This part covers five pluggable modules on a switch board: above, behind and at both ends. Datum (mm): mouth y=0, board z=0, row centre x=0.
- Ports 18.75 wide, 8.8 high, pitch 19, above a 0.25 floor; modules 18.35 wide.
- Stop modules at y=47.9 against 60 N, 1.4 below the roof, inside a 10.6 recess.
- Latch the end modules' outer flanks at y=18, 62.5 N each; z=6.0 left, 3.3 right.
- Plated holes 1.05, unsoldered: x=±47.5, y=13.6 to 41.6 by 7, and 51.5; y=61.9, 5 left and 2 right of port centres.
- Dividers, 0.25 thick: 2.6 keys at y=3.6, 14; 1.15 lugs at y=9.6, pairs about 25.6, 38, 52.4; one rearward, z=3.
- Floor flanges outside, folded under the side walls between the pins from y=15 to 43.6: windows at y=20.8, 36.7, top z=2.9.
- Spring tips enter at y=7.6: six a port by 3; ends, z=4.65±1.8.
- Cooling air; 100,000 yearly.

Latches and unsoldered pins must be springs, and the stops must be formed. One 0.25 stainless strip, ordered as 301 half-hard (760 MPa yield, 15% elongation), does all three, and 100,000 a year pays for a progressive die.

- **Stops:** the roof is cut at y = 47.9 and drawn down 1.4 behind the cut, so the 60 N runs mostly along the sheet. A bent tab 10 wide would see about 800 MPa. The pocket is 10.2 wide, to pass in the 10.6 recess.
- **Latches:** one flap in each side wall, 8 long and rooted at the front, leans 0.7 inward. The module pushes it aside, and a pull loads it as a strut.
- **Pins:** 22, each 1.2 wide over an eye, so that the legs close in the hole.
- **Floor:** two catches a side lean out 0.3 into the flanges' windows.
- **Rear wall:** ears wrap onto the sides. Its fold lies along the strip's grain, so its radius is 0.5, against 0.25 at the side folds.
- **Air:** 33 vents of 1.1 a port.

The part in CadQuery (millimetres):

```python
"""Cover."""

import math

import cadquery as cq

T, BEND_R, CORNER_R = 0.25, 0.25, 0.15  # strip, inside radius of its folds, radius of punched corners
REAR_R = 0.5  # inside radius of the rear wall's fold and the dividers' rear lugs, which lie along the strip's grain
PORTS = 5
PITCH = 19
PORT_H = 8.8
DEPTH = 62
SLIT = 0.4  # relief beside a bend
PLAY = 0.1  # of a tab in its slot
HEIGHT = PORT_H + 2 * T
MID_Z = HEIGHT / 2
WALL_X, REAR_Y, ROOF_Z = PORTS * PITCH / 2, DEPTH - T / 2, HEIGHT - T / 2  # middles of the cover's metal
SETBACK, REAR_SETBACK = BEND_R + T / 2, REAR_R + T / 2
FOLD_X, FOLD_Z = WALL_X - SETBACK, ROOF_Z - SETBACK  # where its side folds begin and end
FOLD_Y, REAR_Z = REAR_Y - REAR_SETBACK, ROOF_Z - REAR_SETBACK  # and its rear fold
WALL_L = REAR_Y - SETBACK
PORT_XS = [(i - (PORTS - 1) / 2) * PITCH for i in range(PORTS)]
DIVIDER_XS = [x + PITCH / 2 for x in PORT_XS[:-1]]
EAR_W, EAR_L = 2.4, 2.3  # the rear wall's ears, which wrap onto the sides
VENT_D, VENT_Y, VENT_ROWS, VENT_STEP = 1.1, 13.2, 13, (2.25, 2.55)
WINDOW, WINDOW_AT = (2.1, 4), (7, 34.6)
STOP_Y, STOP_DROP = 47.9, 1.4  # QSFP module stop: the cut front edge of a pocket, which takes the push in its own plane
POCKET_W = 10.2
POCKET_L = 5.8  # the die cuts and draws it as a louvre, with a sloping floor and no relief ahead of the cut
FLAP_TIP = STOP_Y - 29.9  # QSFP: flap tip to stop
FLAP_END, FLAP_W, FLAP_TIP_W, FLAP_R = 18.9, 2.3, 1.8, 1
FLAP_ROOT, FLAP_REACH = FLAP_TIP - 8, 0.7  # in strip that can be folded, a shorter flap takes a set
PIN_L, PIN_NECK, PIN_W, PIN_TIP, SHOULDER_W = 2.2, 0.95, 1.2, 0.5, 2.4
SWELL_ZS, EYE_ZS = (-0.65, -1.15), (0.2, -1.65)  # the eye runs past both ends of what touches the hole
EYE_W, EYE_END = 0.6, 0.3
PIN_YS, LAST_PIN_Y = [13.6 + 7 * i for i in range(5)], 51.5  # the same under the dividers
SHOULDER_Y = FLAP_ROOT - 0.8
SHOULDERS = [(SHOULDER_Y if y < FLAP_END else y - SHOULDER_W / 2, y + SHOULDER_W / 2) for y in PIN_YS]
REAR_PIN_XS = [x + dx for x in PORT_XS for dx in (-5, 2)]
FLANGE_X = WALL_X + T
FLANGE_END = 43.6
CATCH_YS, CATCH_ROOT, CATCH_TIP, CATCH_W, CATCH_WINDOW = (20.8, 36.7), 1.5, 2.8, 1.2, (1.9, 1.7)
CATCH_REACH = 0.3
KEY_Y, KEY_L, KEY_RELIEF = 14, 2.6, (0.8, 0.4)
KEY_PLAY = 0.15  # the dividers carry latch flaps too, and their keys set those flaps' distance from the stops
NOSE_KEY_Y = 3.6
ROOF_KEY_YS = (NOSE_KEY_Y, KEY_Y)
NOSE_LUG_Y = 9.6
LUG_YS = (25.6, 38, 52.4)
LUG_W = 1.15
LUG_GAP = 0.5
REAR_LUG_Z = 3  # this lug holds the rear wall, and so its pins, in place
TONGUE_SLOT = (1.6, 1.1)
TONGUE_SLOT_Y = 7.6
FINGERS = 6
FINGER_PITCH = 3
FINGER_XS = [x + (i - (FINGERS - 1) / 2) * FINGER_PITCH for x in PORT_XS for i in range(FINGERS)]
SIDE_FINGERS = (-1.8, 1.8)


def outline(sketch, corners):
    """Draw a closed wire through corners (u, v) or (u, v, radius)."""
    points = [cq.Vector(c[0], c[1]) for c in corners]
    for i, (point, corner) in enumerate(zip(points, corners)):
        radius = corner[2] if corner[2:] else 0
        start = point
        if radius:
            back = (points[i - 1] - point).normalized()
            ahead = (points[(i + 1) % len(points)] - point).normalized()
            half = back.getAngle(ahead) / 2
            start = point + back * (radius / math.tan(half))
            end = point + ahead * (radius / math.tan(half))
            middle = point + (back + ahead).normalized() * (radius / math.sin(half) - radius)
        sketch = sketch.lineTo(start.x, start.y) if i else sketch.moveTo(start.x, start.y)
        if radius:
            sketch = sketch.threePointArc((middle.x, middle.y), (end.x, end.y))
    return sketch.close()


def prism(plane, middle, depth, *outlines):
    """Outlines extruded to depth, half to each side of middle along the plane's normal; inner ones are holes."""
    sketch = cq.Workplane(plane).workplane(offset=middle - depth / 2)
    for corners in outlines:
        sketch = outline(sketch, corners)
    return sketch.extrude(depth)


def bent(path):
    """The section of a strip whose middle follows path; a corner's third number is its inside radius."""
    points = [cq.Vector(c[0], c[1]) for c in path]
    ways = [(b - a).normalized() for a, b in zip(points, points[1:])]
    left, right = [], []
    for i, (point, corner) in enumerate(zip(points, path)):
        before, after = ways[max(i - 1, 0)], ways[min(i, len(ways) - 1)]
        turn = before.cross(after).z
        across = cq.Vector(-before.y - after.y, before.x + after.x) * (T / 2 / (1 + before.dot(after)))
        for edge, side in ((left, 1), (right, -1)):
            radius = [r + (T if side * turn < 0 else 0) for r in corner[2:]]
            edge.append((point.x + side * across.x, point.y + side * across.y, *radius))
    return left + right[::-1]


def rectangle(u, v, size, radius=CORNER_R):
    return [(u + a * size[0] / 2, v + b * size[1] / 2, radius) for a, b in ((-1, -1), (1, -1), (1, 1), (-1, 1))]


def mirrored(u, half):
    """The corners of half a shape on the left of u, and back on its right."""
    return [(u - w, *rest) for w, *rest in half] + [(u + w, *rest) for w, *rest in half[::-1]]


def pin(u):
    return mirrored(u, [(PIN_NECK / 2, 0), *[(PIN_W / 2, z, 1) for z in SWELL_ZS], (PIN_TIP / 2, -PIN_L, 0.2)])


def eye(u):
    top, bottom = ((EYE_END / 2, z, CORNER_R) for z in EYE_ZS)
    return mirrored(u, [top, *[(EYE_W / 2, z, 0.7) for z in SWELL_ZS], bottom])


def in_line(features):
    """The corners of an edge's features, in their order along it."""
    return [c for corners in sorted(features) for c in corners]


def pinned_edge(z, end):
    """A wall's lower edge, front to rear: it runs at z over the floor, and its pins' shoulders stand on the board."""
    feet = [[(a, z), (a, 0, CORNER_R), *pin(y), (b, 0, CORNER_R), (b, z)] for y, (a, b) in zip(PIN_YS, SHOULDERS)]
    return in_line(feet) + [(end + PLAY, z), (end + PLAY, 0, CORNER_R), *pin(LAST_PIN_Y)]


def flap_shape(lean, tip, tip_w=FLAP_TIP_W, room=0):
    """Its edge by the wall's middle is straight; the other tapers."""
    (low, high), (tip_low, tip_high) = (sorted(MID_Z + lean * (SLIT / 2 + z) for z in (-room, w + room)) for w in (FLAP_W, tip_w))
    return [(FLAP_ROOT, low), (tip, tip_low), (tip, tip_high), (FLAP_ROOT, high)]


def flap_window(lean):
    """It tapers half as much as its flap."""
    return [(*c, CORNER_R) for c in flap_shape(lean, FLAP_END, (FLAP_W + FLAP_TIP_W) / 2, SLIT)]


def flap_path(lean):
    return [(0, FLAP_ROOT - SLIT), (0, FLAP_ROOT + SLIT / 2, FLAP_R), (lean * FLAP_REACH, FLAP_TIP)]


def flap(lean):
    """A latch flap: rooted at the front, so that it is its own lead-in, and tapered to spread the bending."""
    strip = prism("XY", MID_Z, HEIGHT, bent(flap_path(lean)))
    return strip.intersect(prism("YZ", 0, 4 * FLAP_REACH, flap_shape(lean, FLAP_TIP)))


WALL_HOLES = [*[rectangle(TONGUE_SLOT_Y, MID_Z + z, TONGUE_SLOT[::-1]) for z in SIDE_FINGERS], *map(eye, [*PIN_YS, LAST_PIN_Y])]


def key_slot(x, y):
    """An I, whose bars leave the corners of the key free."""
    waist, bar, end = (T + PLAY) / 2, KEY_RELIEF[0] / 2, (KEY_L + KEY_PLAY) / 2
    half = [(bar, end, CORNER_R), (bar, end - KEY_RELIEF[1], CORNER_R), (waist, end - KEY_RELIEF[1])]
    return mirrored(x, [(w, y + way * v, *r) for way in (-1, 1) for w, v, *r in half[::-way]])


def lug_slot(x, y, room=SETBACK):
    """It bears on the back of a lug, and leaves room for its bend."""
    back, end = (T + PLAY) / 2, LUG_W / 2 + 2 * PLAY
    return [(x + u, y + v, CORNER_R) for u, v in ((-back, end), (-back, -end), (room, -end), (room, end))]


def pair_slot(x, y):
    """A Z: the slots of two lugs, run together."""
    _, back, bend, _ = lug_slot(0, -(LUG_W + LUG_GAP) / 2)
    half = [(back[0], -LUG_GAP / 2), back, bend, (bend[0], -LUG_GAP / 2)]
    return [(x + way * u, y + way * v, *r) for way in (1, -1) for u, v, *r in half]


def lug_notch(x):
    """A lug's slot in the rear wall, open downward, with a lead-in."""
    back, _, _, bend = lug_slot(x, REAR_LUG_Z, REAR_SETBACK)
    return [(back[0] - SLIT, 0), (back[0], SLIT), back, bend, (bend[0], SLIT), (bend[0] + SLIT, 0)]


SIDE_EDGE = [(0, T), (SHOULDER_Y, T), *pinned_edge(T + BEND_R, FLANGE_END)[1:], (WALL_L, 0, CORNER_R), (WALL_L, FOLD_Z)]
REAR_X = WALL_X - T / 2
REAR_EDGE = in_line([*map(pin, REAR_PIN_XS), *map(lug_notch, DIVIDER_XS)])
EAR_PATH = [(FOLD_X, REAR_Y), (FLANGE_X, REAR_Y, BEND_R), (FLANGE_X, DEPTH - EAR_L)]
VENTS = [(x + i * VENT_STEP[0], VENT_Y + row * VENT_STEP[1])
         for x in PORT_XS for row in range(VENT_ROWS) for i in range(-2, 3) if (i + row) % 2 == 0]
SPRING_SLOTS = [rectangle(x, TONGUE_SLOT_Y, TONGUE_SLOT) for x in FINGER_XS]
CATCH_OPENINGS = [rectangle(y, CATCH_ROOT + CATCH_WINDOW[1] / 2, CATCH_WINDOW) for y in CATCH_YS]
ROOF_SLOTS = [
    *[rectangle(x + WINDOW_AT[0], WINDOW_AT[1], WINDOW) for x in PORT_XS],
    *[pair_slot(x, y) for x in DIVIDER_XS for y in LUG_YS],
    *[lug_slot(x, NOSE_LUG_Y) for x in DIVIDER_XS],
    *[key_slot(x, y) for x in DIVIDER_XS for y in ROOF_KEY_YS],
]


def catch_path(side):
    return [(0, CATCH_ROOT - T), (0, CATCH_ROOT + PLAY, BEND_R), (side * CATCH_REACH, CATCH_TIP)]


def side_wall(side):
    """The wall at that side in x, with two catches that lean outward: a ramp below, a ledge above."""
    holes = [*WALL_HOLES, flap_window(-side), *CATCH_OPENINGS]
    part = prism("YZ", 0, T, [*SIDE_EDGE, (0, FOLD_Z)], *holes).union(flap(-side))
    for y in CATCH_YS:
        part = part.union(prism("XZ", -y, CATCH_W, bent(catch_path(side))))
    return part


def pocket():
    """Deepest at its cut edge, with flanks of 45 degrees."""
    section = mirrored(0, [(POCKET_W / 2, 0), (POCKET_W / 2 - STOP_DROP, -STOP_DROP)])
    slope = [(0, 0), (0, -STOP_DROP), (POCKET_L, 0)]
    return prism("XZ", -POCKET_L / 2, POCKET_L, section).intersect(prism("YZ", 0, 2 * POCKET_W, slope))


# roof, with its folds to the sides and rear
cover = prism("XZ", -FOLD_Y / 2, FOLD_Y, bent(
    [(-WALL_X, FOLD_Z - T), (-WALL_X, ROOF_Z, BEND_R), (WALL_X, ROOF_Z, BEND_R), (WALL_X, FOLD_Z - T)]))
cover = cover.union(prism("YZ", 0, 2 * FOLD_X, bent(
    [(FOLD_Y - T, ROOF_Z), (REAR_Y, ROOF_Z, REAR_R), (REAR_Y, REAR_Z - T)])))

# side walls
for side in (-1, 1):
    cover = cover.union(side_wall(side).translate((side * WALL_X, 0, 0)))

# rear wall and its ears
rear = [(-REAR_X, REAR_Z), (-REAR_X, 0), *REAR_EDGE, (REAR_X, 0), (REAR_X, REAR_Z)]
cover = cover.union(prism("XZ", -REAR_Y, T, rear, *map(eye, REAR_PIN_XS)))
ear = prism("XY", MID_Z, EAR_W, bent(EAR_PATH))
cover = cover.union(ear).union(ear.mirror("YZ"))

# pockets: the underside, then the hollow
for x in PORT_XS:
    cover = cover.union(pocket().translate((x, STOP_Y, HEIGHT - T)))
    cover = cover.cut(pocket().translate((x, STOP_Y, HEIGHT)))

# vents, windows and slots
vents = cq.Workplane("XY", origin=(0, 0, HEIGHT)).pushPoints(VENTS).circle(VENT_D / 2).extrude(-T)
cover = cover.cut(prism("XY", ROOF_Z, T, *SPRING_SLOTS, *ROOF_SLOTS)).cut(vents)

result = cover
```
